A gearbox housing is closed at one end by a bolted cover. This part keeps the oil in, which stands to about 10 mm below the plane of the shafts, and over the whole joint when the gearbox hangs with the cover down. Depths z run from the gearbox's front plane, heights y from the plane of the shafts.

- Joint face: z = 15 to 130.75. It reaches y = ±51.5 in the first 5 mm, ±78.5 to ±80 in the middle, and ±52 in the last 5 mm. Nothing may stick out past it.
- The housing's rim is 10.5 mm wide, with 13 mm bosses round the screws and dowels.
- The cover's rim is 6 mm wide at the front and back, and wider at the screws.
- Ten M6 screws at (22, ±39), (27.5, ±71), (73, ±71.5), (118, ±71.5) and (123.5, ±26).
- Two 6 mm dowels at (95, -72) and (100, 72).
- Mineral gear oil to about 90 °C, 0.1 bar at most.
- 5,000 a year.

The joint is flat and the pressure slight, so a flat sheet is enough. Fibre bound with NBR stands mineral oil at 90 °C and the screws' load. The sheet is 0.5 mm thick and is squeezed to 0.4 mm, which takes up small unevenness in the two faces.

The band is 7 mm wide, so it lies wholly on the housing's 10.5 mm rim. The cover's narrower rim squeezes 5.5 mm of it at the front and back, which is enough for 0.1 bar. Its outer edge is drawn 0.5 mm inside the joint's outline, since the gasket can shift by 0.3 mm on the dowels. An edge only 0.2 mm inside could stick out by 0.1 mm. At each screw and dowel it widens to the 13 mm boss. With a 6.6 mm hole, that leaves a ring of 3.2 mm round each screw.

The dowel holes are 6.6 mm too, since the dowels align the cover and not the gasket. The dowels stand at unlike depths, so it goes on one way only.

One stroke of a steel-rule die cuts the outline and all twelve holes.

The part in CadQuery (millimetres):

```python
"""Cover gasket."""

import math
import cadquery as cq

PARTING = 91
DRAFT = 1.2
LEDGE = 5
FRONT = 15
END_X = 65
BACK, BACK_SLOPE = 127.5, 0.05              # depth of the housing's back face at the output shaft's axis, and its growth for each mm from there toward the cover
TRUNK, CHEEKS = 53, 80
ROOT_R = 2
COVER_SCREWS = [(z, s * y) for s in (-1, 1) for z, y in ((22, 39), (27.5, 71), (73, 71.5), (118, 71.5), (123.5, 26))]
COVER_DOWELS = [(95, -72), (100, 72)]
COVER_BOSS_R = 6.5
GASKET_T = 0.5
GASKET_W = 7.5
CLEARANCE = {3: 3.4, 4: 4.5, 6: 6.6}


def rise(length, angle):
    return length * math.tan(math.radians(angle))


def back_at(x):
    return BACK + BACK_SLOPE * x


def joint_outline(inset):
    """The end of the housing, which the cover follows: x is the depth."""
    edge = lambda half, z: (z, half - rise(abs(z - PARTING), DRAFT))
    back = back_at(END_X)
    side = [edge(TRUNK, FRONT), edge(TRUNK, FRONT + LEDGE), edge(CHEEKS, FRONT + LEDGE), edge(CHEEKS, PARTING),
            edge(CHEEKS, back - LEDGE), edge(TRUNK, back - LEDGE), edge(TRUNK, back)]
    return (
        cq.Workplane("XY")
        .polyline([(z, -y) for z, y in side] + side[::-1])
        .close()
        .offset2D(-inset, "intersection")
        .extrude(GASKET_T)
        .edges("|Z")
        .filter(lambda e: abs(e.Center().x - PARTING) > 5)
        .fillet(ROOT_R)
    )


def discs(radius):
    return cq.Workplane("XY").pushPoints(COVER_SCREWS + COVER_DOWELS).circle(radius).extrude(GASKET_T)


def gasket_opening():
    """It runs round the bosses of the cover's screws and dowels."""
    return joint_outline(GASKET_W).cut(discs(COVER_BOSS_R))


gasket = (
    joint_outline(0.5)     # the gasket can shift by 0.3 on the dowels, and mustn't stick out
    .cut(gasket_opening())
    .cut(discs(CLEARANCE[6] / 2))
)

result = gasket
```
